- Carries the 50 kg traction battery of a driverless pallet truck across the body, between two side walls.
- Datum: middle of the battery's underside; x across, y to the rear, z up.
- Battery: 560 x 220 mm, with a foot flange for four M6 screws at x ±300, y ±80. It slides in from the front and must not run through to the rear.
- Side walls: mild steel, inner faces at x ±394. They begin at y = -55 and run back past the tray.
- The corners outside x ±340 and ahead of y = -60 stay free for the hood's rounding and the battery's cables.
- Shocks from 5 mm floor steps: allow three times the weight.
- The screws are reached only from above.
- Dry, indoors. 200 a year.

A plate from wall to wall, 788 mm wide and 256 deep, holds the battery without extra beams. It is S235, laser-cut, bent once and welded to the side walls.

At 6 mm it is strong enough even as a flat strip. 490 N spread over the battery's 560 mm gives 490 x (788/4 - 560/8) = 62 N m. Over 256 x 6²/6 = 1536 mm³ that is 40 MPa, or 121 at three times the weight. The same 6 mm takes the M6 threads directly, so nobody has to hold a nut underneath.

The rear edge is bent up 38 mm. It stiffens that edge and stops the battery if it is pushed in too far: the case's lower edge meets the bend's 8 mm inside radius 4 mm behind its seat, and the upright face stands 12 mm behind.

The front corners are cut away, 59 x 73 mm each. That clears the hood and the cables, and no support is lost, since the side walls only begin behind the cuts.

The model, in build123d:

```python
"""Battery tray. About the middle of the battery's underside."""

import math
from build123d import *

SUB = Mode.SUBTRACT
SIDES = (-1, 1)
WAYS = {"+X": (1, 0, 0), "-X": (-1, 0, 0), "+Y": (0, 1, 0), "-Y": (0, -1, 0), "+Z": (0, 0, 1), "-Z": (0, 0, -1)}


def grid(xs, ys):
    return [(x, y) for x in xs for y in ys]


def both(x):
    return -x, x


BODY_HALF = 400
SIDE_T = 6
SIDE_Y = 140
INNER_HALF = BODY_HALF - SIDE_T
BATTERY_Y = 195
BATTERY_TRAY_T = 6
BATTERY_SIZE, BATTERY_SCREWS = (560, 220, 270), grid(both(300), both(80))


def outline(*corners):
    """A face through corners (x, y), or (x, y, radius) where they are rounded."""
    points, runs = [Vector(*c[:2]) for c in corners], []
    for k, (p, c) in enumerate(zip(points, corners)):
        if len(c) < 3 or not c[2]:
            runs.append((p, None, p))
            continue
        u, v = (points[k - 1] - p).normalized(), (points[(k + 1) % len(points)] - p).normalized()
        half = math.acos(u.dot(v)) / 2
        runs.append((p + u * (c[2] / math.tan(half)), p + (u + v).normalized() * (c[2] / math.sin(half) - c[2]), p + v * (c[2] / math.tan(half))))
    edges = []
    for (a, mid, b), after in zip(runs, runs[1:] + runs[:1]):
        if mid is not None:
            edges.append(Edge.make_three_point_arc(a, mid, b))
        if (after[0] - b).length > 1e-6:
            edges.append(Edge.make_line(b, after[0]))
    face = Face(Wire(edges))
    return face if face.normal_at().Z > 0 else -face


def oblong(x0, x1, y0, y1, r=0):
    return outline((x0, y0, r), (x1, y0, r), (x1, y1, r), (x0, y1, r))


def bent(t, r, *line):
    """Section of a sheet bent at inside radius r: line is one face, and the metal lies to its left."""
    points = [Vector(*p) for p in line]
    ways = [(b - a).normalized() for a, b in zip(points, points[1:])]
    near, far = [], []
    for p, u, v in zip(points, ways[:1] + ways, ways + ways[-1:]):
        turn, left = u.cross(v).Z, Vector(0, 0, 1).cross(u + v) / (1 + u.dot(v))
        radii = (0, 0) if abs(turn) < 1e-9 else (r + t, r) if turn > 0 else (r, r + t)
        near.append((p.X, p.Y, radii[0]))
        far.append((p.X + left.X * t, p.Y + left.Y * t, radii[1]))
    return outline(*near, *reversed(far))


def along(way, *point, x=None):
    """The place at that point whose z runs that way."""
    z = Vector(WAYS[way]) if isinstance(way, str) else Vector(way).normalized()
    across = Vector(WAYS[x]) if x else Vector(0, 1, 0) if abs(z.X) > 0.7 else Vector(1, 0, 0)
    return Location(Plane(point or (0, 0, 0), across - z * across.dot(z), z))


def pegs(d, length, way, *at, mode=Mode.ADD):
    """Round bosses on the open part, from each point that way."""
    with Locations(*[along(way, *p) for p in at]):
        Cylinder(d / 2, length, align=(Align.CENTER, Align.CENTER, Align.MIN), mode=mode)


def drill(d, depth, way, *at):
    pegs(d, depth, way, *at, mode=SUB)


def block(x0, x1, y0, y1, z0, z1, r=0, mode=Mode.ADD):
    extrude(Plane.XY.offset(z0) * oblong(x0, x1, y0, y1, r), z1 - z0, dir=(0, 0, 1), mode=mode)


half = BATTERY_SIZE[1] / 2 + 18
with BuildPart() as tray:
    extrude(Plane.YZ * bent(BATTERY_TRAY_T, 8, (half - BATTERY_TRAY_T, 38), (half - BATTERY_TRAY_T, 0), (-half, 0)), INNER_HALF, both=True)
    for s in SIDES:  # the front corners clear the hood
        block(s * 335, s * BODY_HALF, -half - 1, SIDE_Y - BATTERY_Y, -31, 1, mode=SUB)
    drill(6, BATTERY_TRAY_T, "-Z", *[(x, y, 0) for x, y in BATTERY_SCREWS])

result = tray.part
```
